- The left rear cover of a robot's upper body; a right half meets it on the middle plane.
- Datum: floor under the drive axle; x forward, y left, z up.
- Skirt below: ends at z = 449, with its back at x = −255 and its flank at y = 225. The surfaces must run on flush.
- Grey front shell: its outer face lies 3.5 mm under this cover's outer surface and passes beneath its curved front edge.
- Inside: top plate to y = 214 at z = 917; lift motor to z = 1,090, x = −39 to 21, y = 30.
- Mast: moves up and down at x = 42 to 101, y up to 80.
- Display neck: covers the shoulder out to y = 61, and with its round foot, 140 mm across about x = −68, y = 0, out to y = 70. Inside it, pillars 12 mm across stand up through the shoulder at x = −112, y = 0 and at x = −55, y = 44.
- Door: overlaps an access opening 424 mm high from z = 492, reaching y = 102; M4 inserts 5 mm across at y = 114, z = 510 and 900.
- Seam screw: M4 at y = 65, z = 464.
- Glued on inside, as separate ABS pieces: two lugs, which sit on the frame's pins at y = 206 (x = −146, z = 455 and x = −117, z = 936), and a boss 14 mm across and 4 mm thick behind each insert hole, as the inserts are 6 mm long.
- Load: a leaning hand. 50 a year.

This is a large, curved, thin skin that carries only itself and a hand, at 50 a year. Thermoformed ABS suits that: one simple tool, then trimming and paint.

The split on the middle plane decides how it is made. Half a body can be drawn sideways out of the tool, and the back leans 3%, about 1.7°, toward the flank, which serves as draft.

The wall is 3 mm, which leaves 0.5 mm over the grey shell that slides under it. The lower edge is at z = 451, 2 mm above the skirt, and the middle edge stops 0.25 mm short for the joint.

The openings are trimmed after forming. The one for the neck ends at y = 55, hidden under the neck's edge. The one for the mast leaves 3 mm beside it. The door opening has 16 mm corners. Inserts get 5 mm holes; the seam screw gets 6 mm, so that the shell can shift a little when it is lined up.

The model, in CadQuery:

```python
"""Back shell left."""

import math
import cadquery as cq

HALF_WIDTH, CORNER, CROWN = 225, 90, 0.03
WALL = 3
HEM_Z = 58
SEAM_Z = 450
SEAM = 1
BODY = [(-263, 20, -171, 20), (-261, 200, -170, 200), (-256, 424, -166, 424), (-248, 636, -160, 636), (-238, 803, -152, 795),
        (-229, 895, -147, 875), (-219, 938, -144, 912), (-201, 970, -139, 942), (-168, 1000, -124, 972), (-130, 1027, -103, 998),
        (-82, 1058, -64, 1031), (-34, 1090, -19, 1066), (24, 1126, 18, 1094), (63, 1135, 34, 1102), (92, 1128, 43, 1099),
        (109, 1100, 47, 1082), (115, 1050, 48, 1045), (115, 980, 48, 980), (115, 850, 47, 850), (113, 600, 44, 600),
        (111, 300, 42, 300), (110, 20, 42, 20)]
EDGE = [(110, 1128), (65, 1091), (18, 1045), (-30, 996), (-66, 957), (-82, 937), (-91, 914), (-99, 851), (-108, 757), (-114, 641),
        (-118, 500), (-118, 430), (-114, 385), (-101, 344), (-74, 302), (-27, 251), (28, 201), (66, 178)]
TIP_X = 94
DOOR_HALF = 128
DOOR_Z = (476, 936)
SILL_Z = 492
DOOR_SCREWS = [(114, z) for z in (510, 900)]
SEAM_SCREW = (65, 464)
MAST_X0 = 42
MAST_HALF = 80


def skin(inset=0):
    """The left half of the body, lofted from 25 beyond its middle plane out to the flank, inset under the outer face."""
    middle = [cq.Vector(r[0], 0, r[1]) for r in BODY]
    flank = [cq.Vector(r[2], 0, r[3]) for r in BODY]
    run = [0.0]
    for a, b in zip(middle, middle[1:]):
        run.append(run[-1] + (b - a).Length)
    spine = cq.Edge.makeSpline(middle, parameters=run)
    inward = [cq.Vector(0, 1, 0).cross(spine.tangentAt(t, mode="parameter")) for t in run]
    last = math.radians(87)
    start = HALF_WIDTH - CORNER
    stations = [(y, 0) for y in (-25, 10, 45, 80, 110)] + [(start, last * k / 7) for k in range(8)]
    sections = []
    for y, turn in stations:
        rise = math.sin(turn) / math.sin(last)
        points = []
        for m, f, n in zip(middle, flank, inward):
            reach = f - m - n * (CROWN * HALF_WIDTH)
            lean = math.atan(reach.dot(n) * math.tan(turn) / CORNER)
            under = inset * (1 - rise * math.sin(lean)) / math.cos(lean)
            p = m + n * (CROWN * (y + CORNER * rise) + under) + reach * ((1 - math.cos(turn)) / (1 - math.cos(last)))
            points.append(cq.Vector(p.x, y + (CORNER - inset) * rise, m.z if m.z < HEM_Z else p.z))
        sections.append(cq.Wire.assembleEdges([
            cq.Edge.makeSpline(points, parameters=run),
            cq.Edge.makeLine(points[-1], points[0]),
        ]))
    return cq.Solid.makeLoft(sections)


def on_skin(body, y, z):
    """The plane on the back of a skin, facing out of it."""
    inside = cq.Vector(0, y, z)
    line = cq.Edge.makeLine(inside, cq.Vector(-400, y, z))
    point = min(line.intersect(body).Vertices(), key=lambda v: v.X).Center()
    face = body.facesIntersectedByLine(inside, cq.Vector(-1, 0, 0), direction="AlongAxis")[0]
    out = face.normalAt(point)
    return cq.Plane(point, cq.Vector(0, 0, 1).cross(out), out)


def drill(plane, d, depth, start=0):
    """A cutter that goes in against the normal of the plane."""
    return cq.Workplane(plane).workplane(offset=-depth).circle(d / 2).extrude(depth - start)


outer = skin()
bounds = (
    cq.Workplane("XY")
    .box(TIP_X + 300, 240 - SEAM / 4, 1200 - SEAM_Z - SEAM, centered=False)
    .translate((-300, SEAM / 4, SEAM_Z + SEAM))
)

door_opening = (
    cq.Workplane("XY")
    .box(90, DOOR_HALF - 26 + 40, DOOR_Z[1] - 20 - SILL_Z, centered=False)
    .edges("|X").fillet(16)
    .translate((-280, -40, SILL_Z))
)

top_opening = (
    cq.Workplane("XY", origin=(0, 0, 955))
    .polyline([(-185, -30), (-8, -30), (-8, 24), (-42, 55), (-185, 55)])
    .close()
    .extrude(1150 - 955)
    .edges("|Z").filter(lambda e: e.Center().y > 0).fillet(12)
)

mast_opening = (
    cq.Workplane("XY")
    .box(130 - MAST_X0 + 3, MAST_HALF + 3 + 30, 50, centered=False)
    .edges("|Z").fillet(5)
    .translate((MAST_X0 - 3, -30, 1100))
)

# all between the cover's front edge and the upright at x = 200
beside_edge = (
    cq.Workplane("XZ", origin=(0, 100, 0))
    .spline(EDGE)
    .lineTo(EDGE[-1][0] + 20, 160)
    .lineTo(EDGE[-1][0] + 20, 140)
    .lineTo(200, 140)
    .lineTo(200, 1160)
    .lineTo(EDGE[0][0], 1160)
    .close()
    .extrude(-140)
)

back_shell_left = (
    cq.Workplane(obj=outer)
    .intersect(bounds)
    .cut(cq.Workplane(obj=skin(WALL)))
    .cut(door_opening)
    .cut(top_opening)
    .cut(mast_opening)
    .cut(beside_edge)
)

door_skin = skin(-WALL - 0.2)
for y, z in DOOR_SCREWS:
    back_shell_left = back_shell_left.cut(drill(on_skin(door_skin, y, z), 5, 9))
back_shell_left = back_shell_left.cut(drill(on_skin(outer, *SEAM_SCREW), 6, 5, -1))

result = back_shell_left
```
